Dry housing for an 11 W lamp on an underwater vehicle, with 1.5 MPa of water in front and behind. Distances run forward from the face that it clamps, in mm.
- Behind: it clamps a plastic fairing's flange, 1.8 thick, against a boss with an M27 × 1 thread.
- Round it: the fairing's bore, 30.2, open in front at 9.0.
- Inside: an LED on a 16 mm round copper board, 1.6 thick, with a reflector of up to 16.2 diameter; they need 7 of depth below the glass. The board's two wires, 1.3 each, leave backward, 5.8 off the axis, through resin.
- Glass: 24 diameter, 3 thick, held by a ring with an M26 × 1 thread, 4 long.
- The LED's heat must reach the water.
- Screwed in from the front by hand. 4,000 a year.

Heat and threads settle this: 6061-T6, turned from bar and hard-anodised. The LED's board sits on a solid floor, 4.5 mm thick, with flooded space behind it. The floor also gives the resin in the 3.6 mm lead hole its length.

Outside, an M27 thread runs up to a shoulder of 30 mm diameter, which clamps the fairing. Inside, a 16.3 mm bore takes board and reflector and opens into a 24.2 mm seat for the glass, 7 mm above the floor. A face groove there, 18 mm inside and 1.15 mm deep, squeezes a 1.5 mm O-ring by 23%. Outside pressure pushes the glass onto the seat, so the M26 ring only holds it in place.

The cup is 18.7 mm long and stands 0.7 mm out of the fairing. Its round side is buried, so two slots across the rim, 3 mm wide, take a face key.

CAD program (CadQuery, mm):

```python
"""Lamp cup. z runs forward from its rear end; the brief's distances start at the shoulder, z = 9."""

import cadquery as cq

LAMP_D = 30
LAMP_L = 18.7
LAMP_THREAD, LAMP_SHOULDER = 27, 9
GROOVE_W = 2
GROOVE_DEPTH = 1.15
LAMP_SEAL = 18


def face_groove(bore):
    """The groove for an O-ring of that bore that seals against pressure from outside, from z = 0 downward."""
    return cq.Workplane("XY").circle(bore / 2 + GROOVE_W).circle(bore / 2).extrude(-GROOVE_DEPTH)


RELIEF = 1.6
LAMP_FLOOR = 4.5
LENS_Z = 11.5
LENS_D = 24
LENS_T = 3
LAMP_RING_THREAD = 26
LAMP_HOLE = (5.8, 3.6)
LAMP_BORE = 16.3
KEY_SLOT_W, KEY_SLOT_DEPTH = 3, 1.5  # across the rim, for a face key
LAMP_OUTSIDE = [(LAMP_THREAD / 2 - 0.6, 0), (LAMP_THREAD / 2, 0.6), (LAMP_THREAD / 2, LAMP_SHOULDER - RELIEF), (LAMP_THREAD / 2 - 0.7, LAMP_SHOULDER - RELIEF), (LAMP_THREAD / 2 - 0.7, LAMP_SHOULDER),
                (LAMP_D / 2, LAMP_SHOULDER), (LAMP_D / 2, LAMP_L - 0.4), (LAMP_D / 2 - 0.4, LAMP_L)]
LAMP_INSIDE = [(LAMP_RING_THREAD / 2, LAMP_L), (LAMP_RING_THREAD / 2, LENS_Z + LENS_T), (LAMP_RING_THREAD / 2 + 0.1, LENS_Z + LENS_T), (LAMP_RING_THREAD / 2 + 0.1, LENS_Z + LENS_T - RELIEF),
               (LENS_D / 2 + 0.1, LENS_Z + LENS_T - RELIEF), (LENS_D / 2 + 0.1, LENS_Z), (LAMP_BORE / 2, LENS_Z), (LAMP_BORE / 2, LAMP_FLOOR)]

lamp_hole = cq.Workplane("XY").center(LAMP_HOLE[0], 0).circle(LAMP_HOLE[1] / 2).extrude(LAMP_L)
key_slot = cq.Workplane("XY", origin=(0, 0, LAMP_L)).rect(KEY_SLOT_W, 2 * LAMP_D).extrude(-KEY_SLOT_DEPTH)

cup = (
    cq.Workplane("XZ")
    .polyline([(0, 0), *LAMP_OUTSIDE, *LAMP_INSIDE, (0, LAMP_FLOOR)])
    .close()
    .revolve(360, (0, 0, 0), (0, 1, 0))
    .cut(lamp_hole)
    .cut(face_groove(LAMP_SEAL).translate((0, 0, LENS_Z)))
    .cut(key_slot)
)

result = cup
```
